Three of these join the two side beams of a robot arm, so six a year. The beams' inner faces are 152 mm apart. At each end, two M4 screws come through the beam, 20 mm apart along the arm and on one level.

One beam is driven and the other only follows, so your part passes load across: design each for 27 N at the far end, as if it worked alone.

The same part must also carry things at its middle. An electronics box stands on one of them and a cable clamp hangs under another. Both use two M3-size screws, 40 mm apart across the arm and centred between the beams. The clamp reaches up to 12 mm along the arm and 50 mm across it. Indoors, dusty, with some shaking.

Since each bar may have to carry 27 N over 152 mm, it sees 4.1 N·m. A shallow tray section handles that: 36 mm wide and 8 mm high, with a 2.5 mm web on top and 4 mm ribs along both sides. The stress comes to about 35 MPa.

I mill it from 6061. The pocket underneath is 5.5 mm deep and stops 15 mm short of each end. Those solid ends take the M4 threads, 10.5 mm deep with room for the drill's point, and give the beams a square face 36 mm wide to pull against.

Two 3.4 mm holes through the web, 40 mm apart, serve the box and the clamp alike. The box's screw heads hide in the pocket, and the clamp starts inside it, so one part does all three places.

The model, in CadQuery:

```python
"""Cross bar."""

import cadquery as cq

THREAD_PITCH = {2: 0.4, 2.5: 0.45, 3: 0.5, 4: 0.7, 5: 0.8, 6: 1.0}
CLEARANCE = {2: 2.4, 2.5: 2.9, 3: 3.4, 4: 4.5, 5: 5.5, 6: 6.6}
LINK_FACE = 41
ARM_HALF = 35  # half the width of the arm's parts that lie between the beams
BEAM_IN = ARM_HALF + LINK_FACE
CROSS_BAR = (36, 8)
CROSS_SCREWS = 20
HUB_BOX_SCREWS = 40
CROSS_WEB = 2.5
CENTRED_ON_FLOOR = (True, True, False)


def tapped(body, plane, points, d, depth):
    """Tapped holes at points on the plane; a blind one is drilled three pitches deeper."""
    face = cq.Workplane(plane)
    pitch = THREAD_PITCH[d]
    body = body.copyWorkplane(face).pushPoints(points).hole(d, depth)
    return body.copyWorkplane(face).pushPoints(points).hole(d - pitch, depth + 3 * pitch)


def pair(at, pitch):
    return [(at[0] - pitch / 2, at[1]), (at[0] + pitch / 2, at[1])]


def bar_screws():
    return [(0, -HUB_BOX_SCREWS / 2), (0, HUB_BOX_SCREWS / 2)]


wide, thick = CROSS_BAR
pocket = (
    cq.Workplane("XY")
    .box(wide - 8, 2 * BEAM_IN - 30, thick - CROSS_WEB, centered=CENTRED_ON_FLOOR)
    .edges("|Z")
    .fillet(5)
)
result = (
    cq.Workplane("XY")
    .box(wide, 2 * BEAM_IN, thick, centered=CENTRED_ON_FLOOR)
    .cut(pocket)
    .copyWorkplane(cq.Workplane("XY", origin=(0, 0, thick)))
    .pushPoints(bar_screws())
    .hole(CLEARANCE[3])
)
for way in (-1, 1):
    end = cq.Plane(origin=(0, way * BEAM_IN, thick / 2), xDir=(1, 0, 0), normal=(0, way, 0))
    result = tapped(result, end, pair((0, 0), CROSS_SCREWS), 4, 10.5)
```
